This piece closes the top of the connector box behind a robot's base. Take as datum the top corner at the robot's end: x away from the robot, y across, z up.

- Side plates fill y = 0 to 3 and 287 to 290. Their top edges run level at z = 0 to x = 172, then fall to z = −30 at x = 248.
- The end wall at x = 0 to 3 stops at z = −3. The outer wall, at x = 245 to 248, stops at z = −32.8.
- A flat lid lies on top at z = 0, from x = 0 to 170 over the full width. Six M5 screws hold it, at x = 13 and 157, y = 15, 145 and 275.

With the lid off, a fitter must reach the plugs and a circuit board with both hands. The box is wiped down often. Quantity: 150 a year.

Walls and side plates leave a strip 284 wide with one bend of about 21.5°. That is a job for laser and brake, in 3 mm DC01 sheet with an inner bend radius of 3. The sheet rests on both end walls, fits between the side plates, and is welded to those.

The opening is 120 × 236 with 10 mm corners, and the centres of the lid's screws stand 12 from its edge.

Sheet of 3 mm is too thin for a lasting M5 thread. Each screw gets a rivet bush in an 8.4 mm hole. The bush's body, Ø11 on the inside, keeps clear of side plates and opening. The piece is tumbled before welding, and the box is then painted as one.

CAD program (CadQuery, mm):

```python
"""Box roof.

The origin lies on the floor, on the robot's swivel axis. The brief's datum is the point (-425, 30, 219) here; its x and y run against the program's, its z runs with it.
"""

import math
import cadquery as cq

RIVET_BUSHES = {4: (7, 3, 9.5, 3.8), 5: (8.4, 3, 11, 4.4), 6: (9.7, 3, 12.5, 5.7), 8: (13, 2, 16, 6.4)}  # hole, sheet, body, height


def grid(us, vs):
    return [(u, v) for u in us for v in vs]


BOX_X, BOX_Y, BOX_Z, BOX_SLOPE, BOX_T = (-673, -425), (-260, 30), (8, 219), (76, 30), 3
BOX_LID_SCREWS = grid((-582, -438), (-245, -115, 15))

slope = math.atan2(BOX_SLOPE[1], BOX_SLOPE[0])
top, low = BOX_Z[1], BOX_Z[1] - BOX_SLOPE[1]
middle = (BOX_Y[0] + BOX_Y[1]) / 2
bend = BOX_X[0] + BOX_SLOPE[0]
inner_bend = bend + BOX_T * math.tan(slope / 2)

# The sheet, bent to an inner radius of one thickness
roof = (
    cq.Workplane("XZ", origin=(0, BOX_Y[1] - BOX_T, 0))
    .polyline([
        (BOX_X[1], top),
        (bend, top),
        (BOX_X[0], low),
        (BOX_X[0] + BOX_T * math.sin(slope), low - BOX_T * math.cos(slope)),
        (inner_bend, top - BOX_T),
        (BOX_X[1], top - BOX_T),
    ])
    .close()
    .extrude(BOX_Y[1] - BOX_Y[0] - 2 * BOX_T)
)
roof = roof.edges("|Y").edges(cq.selectors.NearestToPointSelector((bend, middle, top))).fillet(2 * BOX_T)
roof = roof.edges("|Y").edges(cq.selectors.NearestToPointSelector((inner_bend, middle, top - BOX_T))).fillet(BOX_T)

# Window
window = (
    cq.Workplane("XY", origin=(-510, -115, top - BOX_T))
    .box(120, 236, BOX_T, centered=(True, True, False))
    .edges("|Z")
    .fillet(10)
)
roof = roof.cut(window)

# Holes for rivet bushes, in a sheet too thin to tap
hole, sheet = RIVET_BUSHES[5][:2]
roof = (
    roof.copyWorkplane(cq.Workplane("XY", origin=(0, 0, top)))
    .pushPoints(BOX_LID_SCREWS)
    .hole(hole, sheet)
)

result = roof
```
